- Job: join a plastic drive disc to its shaft in a window robot, so that the disc can be unscrewed for service.
- Heights in mm from the glass.
- Shaft: 8 across, with two flats 6 apart from its end at 8.5 up to 20.8, and an M3 thread in its end.
- Bearing: its inner ring, 8 x 10.6, has its lower face at 20.5 and needs a firm stop there. The bearing's housing leaves a hole of 13.5.
- Screw: M3 from below, with a washer 9 across.
- Disc: moulded round this part, with a boss 20 across from 8.8 to 18.
- Loads: 2 N m both ways, 39 N along the axis.
- It sits in damp air with cleaning liquid.
- Yearly need: 100,000.

Torque must pass from two flats into plastic, in the wet, 100,000 times a year. A pressed and sintered stainless part gives the flatted bore and the outer hexagon without cutting.

The bore is 8.05 mm with flats 6.05 mm apart, so it slides on with 0.05 mm of play. Outside, a hexagon 14.5 mm across flats and 6.2 mm high grips the plastic. Its corners are rounded to 16 mm, which leaves 2 mm of boss around them.

The hub reaches from 8 to 20.5 mm. It stands 0.5 mm beyond the shaft's end, so the washer presses on the hub, and the hub on the bearing's inner ring. The clamping force stays in metal, and the plastic can't creep loose. The 11.2 mm nose passes the housing's hole with over 1 mm of room all round. A chamfer at the top eases the bore.

The model, in CadQuery:

```python
"""Disc hub. Moulded into the disc. The disc's screw clamps it against the lower bearing's inner ring, metal on metal."""

import math

import cadquery as cq

HUB_Z = 8
HUB_NOSE_D = 11.2
HUB_FLATS = 14.5
HUB_CORNERS = 16
HUB_HEX = (10.3, 16.5)
BEARING_BORE = 8
BEARING_Z = (20.5, 38)
DISC_FLATS = 6


def turned(*points):
    """A half section through (radius, height), revolved about the upright axis."""
    return cq.Workplane("XZ").polyline(points).close().revolve(360, (0, 0, 0), (0, 1, 0))


def flatted(d, flats, z0, z1):
    """A cylinder with two flats."""
    plane = cq.Workplane("XY", origin=(0, 0, z0))
    return plane.circle(d / 2).extrude(z1 - z0).intersect(plane.rect(2 * d, flats).extrude(z1 - z0))


def hexagon(flats, corners, z0, z1):
    """A hexagon whose corners are turned off."""
    plane = cq.Workplane("XY", origin=(0, 0, z0))
    return (
        plane.polygon(6, flats / math.cos(math.radians(30)))
        .extrude(z1 - z0)
        .intersect(plane.circle(corners / 2).extrude(z1 - z0))
    )


def hub_body():
    top, r = BEARING_Z[0], HUB_NOSE_D / 2
    nose = turned((0, HUB_Z), (r, HUB_Z), (r, top - 0.2), (r - 0.2, top - 0.2), (r - 0.25, top), (0, top))
    return nose.union(hexagon(HUB_FLATS, HUB_CORNERS, *HUB_HEX))


def hub_bore():
    return flatted(BEARING_BORE + 0.05, DISC_FLATS + 0.05, HUB_Z, BEARING_Z[0])


def bore_lead_in(out=0.45, depth=0.3):
    """The bore's outline, wider by out at the top and narrowing downwards at 45 degrees."""
    top = BEARING_Z[0]
    r = (BEARING_BORE + 0.05) / 2 + out
    y = (DISC_FLATS + 0.05) / 2 + out
    cone = turned((0, top - depth), (r - depth, top - depth), (r, top), (0, top))
    flats = (
        cq.Workplane("YZ")
        .polyline([(-y + depth, top - depth), (y - depth, top - depth), (y, top), (-y, top)])
        .close()
        .extrude(2 * r, both=True)
    )
    return cone.intersect(flats)


result = hub_body().cut(hub_bore()).cut(bore_lead_in())
```
